This lid closes a robotic mower's electronics against rain and hose jets and carries the outer shell. Datum: lawn under the axle's middle; X forward, Y left, Z up, mm.

- Tub rim z 137.3; the sealing cord follows (134, ±45), (112, ±112), (−248, ±112), (−270, ±146), (−335, ±146), (−358, ±111). Screws 4.2 at (142.5, ±24), (75, −55, −140 and −222, ±120.5), (−302, ±154.5), (−366.5, ±56).
- Shell seats, screwed from below: (114, ±137, 140.3), (−165, ±139, 226), (−372, ±131, 209).
- Inside: tub vault to z 175; computer tray 112 × 124 at x −48, top z 180.
- Above: receiver at z 209, screws (−292, ±35).
- Four Ø12 keys at x −112, pitch 17, reached at z 230; beside them three Ø6 lamp windows at x −126.5, pitch 11.
- Height shaft's neck Ø20 at x −226, with O-ring 20 × 3; Ø50 knob, foot z 210, turning 280 degrees in steps.
- Seven Ø14 lead holes; one M12 vent.
- Snatch through the shell: 180 N. Yearly need: 60,000.

The contents have different heights, so the cover rises in three levels. A dome at z 168 holds the lead holes and the vent. A hump at z 199 clears the vault and the computer, and a turret brings the keys to z 230. The main walls are 3 mm polypropylene, moulded with the parting at the flange.

The six shell screws stand outside the cord, the front two on ears and the other four in hollow towers, so none of them pierces the sealed room. Bosses for tray, receiver and keypad have blind holes for the same reason. Round the shaft's neck a collar forms the O-ring's bore, with a tapered mouth that leads the ring in.

On the hump stand a post, whose flanks stop the knob at both ends of its turn, and a small well for a sprung ball that gives the steps. Both are moulded in, so the knob needs no separate stop plate.

CAD program (CadQuery, mm):

```python
"""Chassis cover."""

import math
import cadquery as cq

TUB_WALL = 3
DRAFT, RIB_DRAFT = 1.0, 0.6
SIDES = (1, -1)                  # left, right
SMALL_PILOT, SMALL_BOSS = 2.3, 6.0                           # thread-forming, for trim and boards
LARGE_CLEAR = 4.7                                            # thread-forming, for the chassis
LEAD_HOLE = 14
TRAY_Z = 230
SHELL_MOUNTS = [(114, 137, 140.3), (-165, 139, 226), (-372, 131, 209)]
KEYPAD_X = -112
TURRET = (51, 78)
KEYS, KEY_D = [(KEYPAD_X, (k - 1.5) * 17) for k in range(4)], 12
LAMPS, LAMP_D = [(KEYPAD_X - 14.5, k * 11) for k in (-1, 0, 1)], 6   # power, charge and fault
KEY_SCREWS = [(KEYPAD_X + way * 14, 22) for way in SIDES]
MAT_ROOM = 1.65
KEY_BOARD_TOP = TRAY_Z - TUB_WALL - MAT_ROOM
RIM_Z = 135
TUB_PLAN = [(134, 45, 14), (112, 112, 14), (-248, 112, 12), (-270, 146, 16), (-335, 146, 20), (-358, 111, 20)]
FLANGE_W, SEAL_ROOM = 14, 2.3
COVER_Z = RIM_Z + SEAL_ROOM
COVER_SCREWS = [(142.5, 24), (75, 120.5), (-55, 120.5), (-140, 120.5), (-222, 120.5), (-302, 154.5), (-366.5, 56)]
DOME_Z, DOME_NOSE = 168, ((70, 168), (122, 145))
HUMP, HUMP_Z = [(22, 72, 16), (-322, 72, 16)], 199
SPREADER_X = -48
SPREADER_Z = 180
SPREADER_SCREWS = [(SPREADER_X + 46, 46), (SPREADER_X - 46, 46)]
RTK_X = -292
RTK_Z = 209
RTK_SCREW_Y = 35
CHARGE_GROMMET, STOP_GROMMET, RAIN_GROMMET = (46, 72), (-80, 92), (-190, -92)
CAMERA_GROMMET = (36, -40)
RTK_GROMMET = (-340, 0)
COVER_GROMMETS = [CAMERA_GROMMET, RTK_GROMMET, RAIN_GROMMET, *((x, side * y) for x, y in (CHARGE_GROMMET, STOP_GROMMET) for side in SIDES)]
VENT_AT = (-190, 90)
VENT_D = 12
CAM_X = -226
CAM_TURN = 280
NECK_Z = HUMP_Z - TUB_WALL - 3.9
NECK_D = 20
KNOB_R = 25
KNOB_FOOT = 210
KNOB_TOP = 236
BALL_D = 5
DETENT_FLOOR = 192.5
KNOB_RIB, KNOB_STOP = 3, (13.6, 20.6)                        # the rib that ends the turn, and the radii between which it meets its post


def slope(degrees):
    return math.tan(math.radians(degrees))


def mirrored(half):
    """A whole outline from the corners on one side of v = 0."""
    return [*half, *((u, -v, r) for u, v, r in reversed(half) if v)]


def oblong(length, width, radius, u=0, v=0):
    return [(u + a * length / 2, v + b * width / 2, radius) for a, b in ((1, 1), (-1, 1), (-1, -1), (1, -1))]


def outline(corners, inset=0.0, z=0.0):
    """The lines and arcs round corners (u, v, radius), moved in by inset."""
    points = [cq.Vector(u, v, z) for u, v, _ in corners]
    hand = math.copysign(1, sum(a.cross(b).z for a, b in zip(points, points[1:] + points[:1])))
    bends = []
    for k, (point, (_, _, radius)) in enumerate(zip(points, corners)):
        before = (point - points[k - 1]).normalized()
        after = (points[(k + 1) % len(points)] - point).normalized()
        turn = math.atan2(before.cross(after).z, before.dot(after))
        middle = (before + after).normalized()
        left = cq.Vector(-middle.y, middle.x, 0)
        point = point + left * (hand * inset / math.cos(turn / 2))
        radius = radius and max(radius - inset * hand * math.copysign(1, turn), 0.4)
        reach = radius * math.tan(abs(turn) / 2)
        crown = point + left * math.copysign(radius / math.cos(turn / 2) - radius, turn)
        bends.append((point - before * reach, crown, point + after * reach, radius))
    edges = []
    for (start, crown, end, radius), following in zip(bends, bends[1:] + bends[:1]):
        if radius:
            edges.append(cq.Edge.makeThreePointArc(start, crown, end))
        edges.append(cq.Edge.makeLine(end, following[0]))
    return cq.Wire.assembleEdges(edges)


def drafted(corners, foot, tip, inset=0.0, draft=DRAFT):
    """An outline drawn from foot to tip, narrowing by its draft."""
    narrowed = inset + abs(tip - foot) * slope(draft)
    return cq.Solid.makeLoft([outline(corners, inset, foot), outline(corners, narrowed, tip)], True)


def peg(d, foot, tip, at=(0, 0), draft=DRAFT):
    """A round post or hole, d across at its tip and wider by its draft at its foot."""
    length = abs(tip - foot)
    base, way = cq.Vector(*at, foot), cq.Vector(0, 0, math.copysign(1, tip - foot))
    if draft:
        return cq.Solid.makeCone(d / 2 + length * slope(draft), d / 2, length, base, way)
    return cq.Solid.makeCylinder(d / 2, length, base, way)


def rod(d, start, end, at=(0, 0)):
    return peg(d, start, end, at, 0)


def pilot(mouth, floor, at=(0, 0)):
    """The tapered hole in which a screw forms its thread."""
    return peg(SMALL_PILOT + 0.1 - 2 * abs(floor - mouth) * slope(RIB_DRAFT), mouth, floor, at, RIB_DRAFT)


def pairs(points):
    """Each place (x, y, ...) on the left and on the right."""
    return [(x, side * y, *rest) for x, y, *rest in points for side in SIDES]


def turret_plan():
    return oblong(*TURRET, 9, KEYPAD_X)


def cover_towers():
    return [(x, y, z) for x, y, z in pairs(SHELL_MOUNTS) if z > DOME_Z]


def cover_form(inset=0.0):
    """The chassis cover as a solid: a low dome, a hump over vault and computer, the keypad's turret, and four towers for the shell."""
    (x0, z0), (x1, z1) = DOME_NOSE
    foot = COVER_Z - inset
    profile = [(150, 120, 0), (150, z1, 0), (x1, z1, 0), (x0, z0, 0), (-420, DOME_Z, 0), (-420, 120, 0)]
    top = cq.Solid.extrudeLinear(outline(profile, inset, -200), [], cq.Vector(0, 0, 400))
    top = top.rotate(cq.Vector(0, 0, 0), cq.Vector(1, 0, 0), 90)
    form = cq.Workplane(obj=drafted(mirrored(TUB_PLAN), foot, 175, inset, 3)).intersect(top)
    form = form.union(drafted(mirrored(HUMP), DOME_Z - 10, HUMP_Z - inset, inset, 3))
    form = form.union(drafted(turret_plan(), HUMP_Z - 10, TRAY_Z - inset, inset, 2))
    for x, y, z in cover_towers():
        form = form.union(peg(16.5 - 1.7 * inset, foot, z - inset, (x, y), 1.2))
    return form


def detent_place():
    return (CAM_X + KNOB_R - 1.4, 0)


def knob_stop_plan():
    """The post fills what the knob's turn leaves of the circle; its flanks lie flat against the knob's rib."""
    half = KNOB_RIB / 2 - (KNOB_TOP - HUMP_Z) * slope(RIB_DRAFT) + 0.02
    turn = math.radians(180 - CAM_TURN / 2)
    flank = [(r * math.cos(turn) + half * math.sin(turn), r * math.sin(turn) - half * math.cos(turn)) for r in KNOB_STOP]
    return mirrored([*((CAM_X - x, y, 0.8) for x, y in flank), (CAM_X - KNOB_STOP[1], 4, 8)])


ears = [oblong(26, 34, 10, 112, 128), oblong(34, 34, 14, SHELL_MOUNTS[1][0], 135), [(-362, 146, 8), (-385, 142, 11), (-384, 116, 10), (-366, 100, 0), (-345, 110, 0)]]
rtk_screws = pairs([(RTK_X, RTK_SCREW_Y)])

cover = cover_form().union(drafted(mirrored(TUB_PLAN), COVER_Z, COVER_Z + TUB_WALL, -FLANGE_W))
for ear in ears:
    for side in SIDES:
        cover = cover.union(drafted([(u, side * v, r) for u, v, r in ear], COVER_Z, COVER_Z + TUB_WALL))
cover = cover.cut(cover_form(TUB_WALL))

posts = [
    *(peg(SMALL_BOSS, HUMP_Z - 2, SPREADER_Z, at) for at in pairs(SPREADER_SCREWS)),
    *(peg(SMALL_BOSS, HUMP_Z - 1, RTK_Z, at) for at in rtk_screws),
    *(peg(SMALL_BOSS, TRAY_Z - 1, tip, at) for at in pairs(KEY_SCREWS) for tip in (KEY_BOARD_TOP, TRAY_Z + 6)),
    peg(9, HUMP_Z - 1, KNOB_FOOT - 0.6, detent_place()),
    peg(9, HUMP_Z - 1, DETENT_FLOOR - 2, detent_place()),
    drafted(knob_stop_plan(), HUMP_Z - 1, KNOB_FOOT + 9, 0, RIB_DRAFT),
    peg(NECK_D + 10, HUMP_Z - 1, NECK_Z + 0.3, (CAM_X, 0)),
]
for post in posts:
    cover = cover.union(post)

neck_bore = (
    cq.Workplane("XZ", origin=(CAM_X, 0, 0))
    .polyline([(0, NECK_Z), (NECK_D / 2 + 3.3, NECK_Z), (NECK_D / 2 + 2.53, NECK_Z + 1.2), (NECK_D / 2 + 2.5, HUMP_Z - TUB_WALL), (0, HUMP_Z - TUB_WALL)])
    .close()
    .revolve(360, (0, 0, 0), (0, 1, 0))
)    # the neck's O-ring seals in this bore

holes = [
    *(rod(LARGE_CLEAR, COVER_Z - 1, COVER_Z + 4, at) for at in pairs(COVER_SCREWS)),
    *(rod(LARGE_CLEAR, z + 1, z - 4, (x, y)) for x, y, z in pairs(SHELL_MOUNTS)),
    *(pilot(SPREADER_Z - 1, HUMP_Z - 2.4, at) for at in pairs(SPREADER_SCREWS)),
    *(pilot(RTK_Z + 1, HUMP_Z - 0.6, at) for at in rtk_screws),
    *(pilot(TRAY_Z - 5, TRAY_Z + 4.4, at) for at in pairs(KEY_SCREWS)),
    *(peg(KEY_D + 0.8, TRAY_Z - 4, TRAY_Z + 1, at) for at in KEYS),
    *(peg(LAMP_D + 0.8, TRAY_Z - 4, TRAY_Z + 1, at) for at in LAMPS),
    *(rod(LEAD_HOLE, DOME_Z + 1, DOME_Z - 4, at) for at in COVER_GROMMETS),
    rod(VENT_D + 0.3, DOME_Z + 1, DOME_Z - 4, VENT_AT),
    peg(BALL_D + 0.1, KNOB_FOOT, DETENT_FLOOR, detent_place(), RIB_DRAFT),
    drafted(knob_stop_plan(), KNOB_FOOT + 10, HUMP_Z, 2.6, RIB_DRAFT),
    neck_bore,
    peg(NECK_D + 1, HUMP_Z - 4, HUMP_Z + 1, (CAM_X, 0)),
]
for hole in holes:
    cover = cover.cut(hole)

result = cover
```
